Two identical pieces, pushed in from either end, keep a motor's winding off its steel core. Dimensions are from the core's axis and its end face.

- Core: 50 mm long, 84 mm across, with nine teeth 7 mm wide. The slots have flat floors 22.4 mm and flat outer faces 38.3 mm from the axis, and 3 mm mouths.
- Coils: 22 turns of 1.12 mm wire on each tooth, needle-wound through the mouths. Each is 13.2 mm long along the tooth and 2.5 mm deep. Insulation may take 1.35 mm of the slot on each face.
- Terminal carrier, at one end: its ring, 44.5 mm across, rests 1.2 mm beyond the core and must be centred. Its sensor pockets start at 38.5 mm radius.
- Room: 7 mm beyond the core's end. A fixed collar is 40 mm across, and magnets turn at 42.7 mm radius.

The winding sees 57 V and 130 °C, and the material must not feed a flame. Quantity: 40,000 a year.

Each piece is an end plate with nine slot linings, moulded in PA6-GF30 V0, which is self-extinguishing and stays stiff under the wire's pull when hot.

The linings reach 24.7 mm, just short of half the core. The 0.6 mm left between the two pieces lets both plates seat. Inner and outer faces lean 0.5° the same way, so the wall stays an even 1.1 mm and still leaves the mould. Clearance to the steel grows from 0.03 mm at the plate to 0.25 mm at the tip, which eases entry.

The plate is 1.2 mm thick, as the carrier needs. Over each tooth a crown rises another 1.2 mm, with 1.1 mm corner radii, so the wire doesn't turn on a sharp edge.

Guides 13.7 mm apart keep the 13.2 mm coil in place. They stand 5.2 mm beyond the core, 0.3 mm higher than the coil. The inner guides also centre the carrier's ring, with 0.05 mm play a side. The plate ends at 41.4 mm radius, 1.3 mm clear of the magnets.

The model, in CadQuery:

```python
"""Insulator. An end plate on z = 0 with guides for the coils, and linings that reach halfway down the slots."""

from math import cos, radians, sin, tan
import cadquery as cq

TUBE_R = 18
TEETH = 9
STACK_R = 42
STACK_L = 50
TOOTH_W, YOKE_X, SHOE_X, SLOT_MOUTH = 7, 22.4, 38.3, 3
LINER_T, END_T, COIL_BUILD = 1.1, 1.2, 2.5  # the coils leave a lane of 2.4 for the needle
LINER = LINER_T + 0.25  # the room that a slot's lining takes, with its draft
DRAFT = tan(radians(0.5))


def polar(r, angle):
    return r * cos(radians(angle)), r * sin(radians(angle))


TOOTH_PITCH = 360 / TEETH


def around(body):
    """A copy of the body for each tooth."""
    return cq.Workplane("XY").newObject(
        [body.val().rotate((0, 0, 0), (0, 0, 1), TOOTH_PITCH * k) for k in range(TEETH)]
    )


def slot(inset):
    """The winding slot between the first two teeth, less a lining."""
    half, y = TOOTH_PITCH / 2, TOOTH_W / 2 + inset
    side = [(YOKE_X + inset, y), (SHOE_X - inset, y)]
    root, mouth = (polar(u / cos(radians(half)), half) for u, v in side)
    c, s = polar(1, TOOTH_PITCH)
    other = [(u * c + v * s, u * s - v * c) for u, v in side[::-1]]
    return [root, *side, mouth, *other]


def slot_body(z, height, inset, end_inset):
    """A slot's room from z on, whose inset changes evenly over the height."""
    return (
        cq.Workplane("XY", origin=(0, 0, z))
        .polyline(slot(inset))
        .close()
        .workplane(offset=height)
        .polyline(slot(end_inset))
        .close()
        .loft(ruled=True)
    )


def winding_ways():
    """The room inside the slots' linings, with their mouths; it widens toward the stack's end at z = 0."""
    height = STACK_L / 2 + END_T
    widening = height * DRAFT
    mouth = (
        cq.Workplane("XY", origin=(STACK_R, 0, -STACK_L / 2))
        .rect(10, SLOT_MOUTH)
        .workplane(offset=height)
        .rect(10 + 2 * widening, SLOT_MOUTH + 2 * widening)
        .loft(ruled=True)
        .rotate((0, 0, 0), (0, 0, 1), TOOTH_PITCH / 2)
    )
    return around(slot_body(-STACK_L / 2, height, LINER, LINER - widening).union(mouth))


reach, guide = STACK_L / 2 - 0.3, END_T + COIL_BUILD + 0.3
insulator = (
    cq.Workplane("XY")
    .circle(STACK_R - 0.6)
    .circle(TUBE_R + 2.5)
    .extrude(END_T)
    .union(around(slot_body(0, -reach, 0.03, 0.03 + reach * DRAFT)))
    .cut(winding_ways())
)

for x, width in ((YOKE_X + LINER_T - END_T / 2, 14), (SHOE_X - LINER_T + END_T / 2, 17)):
    wall = cq.Workplane("XY", origin=(x, 0, END_T)).rect(END_T, width).extrude(guide, taper=1)
    insulator = insulator.union(around(wall))

half = TOOTH_W / 2 + LINER_T  # a rounded crown carries the wire over each tooth
crown = (
    cq.Workplane("YZ", origin=(YOKE_X + LINER / 2, 0, 0))
    .polyline([(-half, END_T), (half, END_T), (half - 0.05, 2 * END_T), (0.05 - half, 2 * END_T)])
    .close()
    .extrude(SHOE_X - YOKE_X - LINER)
    .edges("|X")
    .edges(">Z")
    .fillet(1.1)
)

result = insulator.union(around(crown))
```
